The block joins a hand lever to a hydraulic valve's spool. Sizes are from the pivot's centre; "back" is toward the valve.
- Pivot: a 4.97 mm pin through a fixed lug 12 mm wide. The lug's top is 4.5 mm above centre and runs back to the valve; its rounded nose stays within 4.7 mm of centre.
- A like pin, 15.5 mm below, drives the spool's 12 mm round nose. From 9 mm behind this pin the spool is 18 mm thick, too wide for the nose's slot, and it moves with the pin.
- Swing 18.8° each way. The valve's flat front is 13 mm back from the pivot.
- The lever rod stands 4 mm forward of the pivot. It has an M10 × 1 end that reaches 10 mm into the block, below a 5 mm nut.
- 250 N on the lever, 147 mm up, puts 2.75 kN on the pivot and 2.5 kN on the drive pin.
- Outdoors, in plain view.
- Needed: 3,000 a year.

Bright 20 mm square C45 bar already has the outside shape, so milling only has to fork it, bevel it and drill it; plating keeps off rust.

The fork is 12.5 mm wide, which clears both the lug and the spool's nose and leaves two 3.75 mm cheeks. With 2.75 kN on the pivot the pin presses on them with 73 MPa. Each pair of pin holes is reamed through both cheeks in line.

The cheeks' backs are 6 mm behind the pins, and the spool's thick part starts 9 mm behind the drive pin. With the foot swung fully forward, the cheeks lean back toward that part, which rises 6.1 mm above the drive pin at their inner faces. There they reach 6 / cos 18.8° + 6.1 × tan 18.8° = 8.4 mm behind the pin, and clear it by 0.6 mm. With the foot swung back, the bevel keeps them within 6.2 mm.

The fork's roof is 5.5 mm above the pivot, just over the lug's nose. Behind the pivot it slopes up to 8 mm, because a level roof would come down on the lug at full swing. Above the roof, 10.5 mm of metal takes the rod's thread.

The back of the foot is bevelled at 30° over 17 mm. A square foot would swing 16.7 mm back and hit the valve, 13 mm away. The bevelled one reaches 11.2 mm.

CAD program (build123d, mm):

```python
"""Lever block."""

from math import radians, tan
from build123d import *

ARM = 15.5
BLOCK_W, BLOCK_X, BLOCK_TOP, BLOCK_FOOT = 20, 4, 16, -34
BLOCK_BACK, BLOCK_FRONT = BLOCK_X - BLOCK_W / 2, BLOCK_X + BLOCK_W / 2
FORK_W, FORK_TOP, FORK_BACK_TOP = 12.5, 5.5, 8
HEEL_H, HEEL_ANGLE = 17, 30  # a bevel that clears the valve's front
HEEL_W = HEEL_H * tan(radians(HEEL_ANGLE))
PIN_D = 5
ROD_THREAD = 10

with BuildPart() as block:
    with BuildSketch(Plane.XZ):
        Polygon((BLOCK_BACK, BLOCK_TOP), (BLOCK_BACK, BLOCK_FOOT + HEEL_H), (BLOCK_BACK + HEEL_W, BLOCK_FOOT),
                (BLOCK_FRONT, BLOCK_FOOT), (BLOCK_FRONT, BLOCK_TOP), align=None)
        with Locations((0, 0), (0, -ARM)):
            Circle(PIN_D / 2, mode=Mode.SUBTRACT)
    extrude(amount=BLOCK_W / 2, both=True)
    with BuildSketch(Plane.XZ):
        Polygon((BLOCK_BACK, FORK_BACK_TOP), (BLOCK_BACK, BLOCK_FOOT), (BLOCK_FRONT, BLOCK_FOOT), (BLOCK_FRONT, FORK_TOP), (0, FORK_TOP), align=None)
    extrude(amount=FORK_W / 2, both=True, mode=Mode.SUBTRACT)
    with Locations((BLOCK_X, 0, BLOCK_TOP)):
        Hole(ROD_THREAD / 2)

result = block.part
```
